Fuses and live battery sockets in a drone are reached through an opening of 146 × 106 mm in the lid, and this part closes it against rain; 50 a year. From the opening's centre, blind M3 inserts, bonded into the lid, stand at (±82, 0), (±82, ±62) and (0, ±62), their heads 1 mm high, and a foam ring 1.5 mm thick lies from 0.5 to 4.5 mm outside the opening. Four sockets, 26 × 14 mm, come up through the part at (±21, 33) and (±55, 33), and end 10 mm above it. Each has a flange of 32 × 20 mm below with 3 mm of foam on it, to be squeezed to 2.1 mm.

The hatch is a flat cover close to live contacts, so I rout it from phenolic laminate, 1.5 mm thick, which insulates.

At 173 × 133 mm it overlaps the opening by 13.5 mm all round. That covers the foam ring and leaves 4.5 mm outside the screw centres. The screws lie outside the foam, so their holes need no seal. The hatch rests on the inserts' heads, which stop it 1 mm above the lid and squeeze the ring by a third, however hard the screws are driven.

The four socket windows are 26.6 × 14.6 mm, 0.3 mm clear on every side. They stay well inside the 32 × 20 mm flanges, so the foam on each flange seals against the underside round its window. The narrowest bars between windows are 7.4 mm wide. The screw holes are 3.4 mm, which lets the hatch settle to its sockets.

The part in CadQuery (millimetres):

```python
"""Hatch. The origin is the middle of the drone's body, so the opening's centre lies at (0, 188); z = 0 is the hatch's underside."""

import cadquery as cq

CLEAR = {2.2: 2.5, 2.5: 2.9, 2.9: 3.4, 3: 3.4, 4: 4.5, 5: 5.5}      # clearance holes
PLATE_T = 1.5
POWER_BOARD_Y = 180
SOCKET = (26, 14)
SOCKET_XS = (21, 55)
SOCKET_Y = 41
HATCH_Y = 188
HATCH_OPENING = (146, 106)
HATCH_LAP = 13.5
HATCH_NUT_LAP = 9
SOCKETS = [(side * x, POWER_BOARD_Y + SOCKET_Y) for side in (-1, 1) for x in SOCKET_XS]
HATCH_SCREWS = [(i * (HATCH_OPENING[0] / 2 + HATCH_NUT_LAP), HATCH_Y + j * (HATCH_OPENING[1] / 2 + HATCH_NUT_LAP)) for i in (-1, 0, 1) for j in (-1, 0, 1) if i or j]


def hatch_outline(lap):
    """The hatch's opening, grown by lap."""
    return (
        cq.Sketch()
        .push([(0, HATCH_Y)])
        .rect(HATCH_OPENING[0] + 2 * lap, HATCH_OPENING[1] + 2 * lap)
        .reset()
        .vertices()
        .fillet(min(4 + lap, 8))
        .reset()
    )


outline = hatch_outline(HATCH_LAP)
sockets = (
    cq.Workplane("XY")
    .pushPoints(SOCKETS)
    .rect(SOCKET[0] + 0.6, SOCKET[1] + 0.6)
    .extrude(PLATE_T)
    .edges("|Z")
    .fillet(2.3)
)
hatch = (
    cq.Workplane("XY")
    .placeSketch(outline)
    .extrude(PLATE_T)
    .cut(sockets)
    .faces(">Z")
    .workplane(origin=(0, 0, 0))
    .pushPoints(HATCH_SCREWS)
    .hole(CLEAR[3])
)

result = hatch
```
